The bay round a lathe's headstock needs a fixed front between the deck and a hinged lid, with a shelf on which the setter lays tools. Measured from the deck's top, the front face and the neighbouring hood, the end wall, to which the front is welded, stands at 873, the lid's lower lip rests at a height of 429, the headstock's moving parts inside come as near as 278 behind the front face, and a control pendant turns on a post 58 behind it and 495 along; the post stands on the machine's bed, is 62 thick up to a height of 144 and has a collar of 110 above that. From a height of 265 up, the pendant's rear corner sweeps a radius of 127 about the post; oil mist fills the bay, and 300 a year are needed.

The pendant and the headstock decide where the wall can stand. The pendant's corner reaches 58 + 127 = 185 behind the front face, and the headstock begins at 278. I put the upper wall at 220, which leaves 35 to the pendant.

The space in front of it becomes the shelf, 143 above the deck and 190 deep. A step of 42 up and 30 back leads from it to the wall.

Front, shelf, step and wall are one sheet of 2 mm DC01 with six bends, 872 long. The upright faces before and behind the shelf stiffen it, and oil finds no seam. At the top a 16 mm lip is turned in for the lid to rest on.

The post passes through a hole of 64, with 1 mm all round, so whoever leans on the pendant doesn't load the sheet. The post's collar covers the hole. A lip of 26 lies on the deck, with two M5 screws. The sheet is laser cut and painted white.

CAD program (FreeCAD, mm):

```python
"""Bay sill. The hood stands at x = 1575, the front face at y = 60 and the deck's top at z = 800."""

import math
import FreeCAD as App
import Part
from FreeCAD import Vector

SHEET = 2
LENGTH = 2450
DECK_Z = 800
HOOD_X = 1575
BAY_FRONT = 60
BAY_SILL_Z = 943
LID_Y = 280
LID_Z = 985
BAY_TOP = 1396
LID_SECTION = [(LID_Y, LID_Z), (LID_Y, 1229), (350, BAY_TOP)]
PENDANT_AT = (2070, 118, 1065)
CLEARANCE = {3: 3.4, 4: 4.5, 5: 5.5, 6: 6.6, 8: 9, 10: 11, 12: 13.5, 16: 17.5}


def rounded(corners, radii):
    """Lines through the corners, joined by tangent arcs."""
    spans = []
    for k, (corner, r) in enumerate(zip(corners, radii)):
        if not r:
            spans.append((corner, None, corner))
            continue
        back = (corners[k - 1] - corner).normalize()
        on = (corners[(k + 1) % len(corners)] - corner).normalize()
        half = back.getAngle(on) / 2
        reach = r / math.tan(half)
        middle = corner + (back + on).normalize() * (r / math.sin(half) - r)
        spans.append((corner + back * reach, middle, corner + on * reach))
    edges = []
    for k, (start, middle, end) in enumerate(spans):
        if middle is not None:
            edges.append(Part.Arc(start, middle, end).toShape())
        following = spans[(k + 1) % len(spans)][0]
        edges.append(Part.LineSegment(end, following).toShape())
    return Part.Wire(edges)


def folded(x0, x1, path, t=SHEET):
    """A sheet with square bends that lies right of the path (y, z). Inside radius: t."""
    near = [Vector(x0, y, z) for y, z in path]
    legs = [(b - a).normalize() for a, b in zip(near, near[1:])]
    normals = [leg.cross(Vector(1, 0, 0)) for leg in legs]
    far = [near[0] + normals[0] * t]
    near_radii, far_radii = [0], [0]
    for k in range(1, len(near) - 1):
        far.append(near[k] + (normals[k - 1] + normals[k]) * t)
        outside = legs[k - 1].cross(legs[k]).x < 0
        near_radii.append(2 * t if outside else t)
        far_radii.append(t if outside else 2 * t)
    far.append(near[-1] + normals[-1] * t)
    near_radii.append(0)
    far_radii.append(0)
    profile = rounded(near + far[::-1], near_radii + far_radii[::-1])
    return Part.Face(profile).extrude(Vector(x1 - x0, 0, 0))


BAY_SCREWS = [(2260, 76), (2380, 76)]

# The level face at BAY_SILL_Z is the tool shelf; the lid rests on the last lip
piece = folded(HOOD_X + 1, LENGTH - SHEET, [(BAY_FRONT + 26, DECK_Z), (BAY_FRONT, DECK_Z), (BAY_FRONT, BAY_SILL_Z), (250, BAY_SILL_Z), (250, LID_Z), *LID_SECTION[:2],
                                            (LID_Y + 16, LID_SECTION[1][1])])
bores = [Part.makeCylinder(64 / 2, SHEET, Vector(PENDANT_AT[0], PENDANT_AT[1], BAY_SILL_Z - SHEET))]
bores += [Part.makeCylinder(CLEARANCE[5] / 2, SHEET, Vector(x, y, DECK_Z)) for x, y in BAY_SCREWS]
piece = piece.cut(bores)

result = piece
Part.show(result)
```
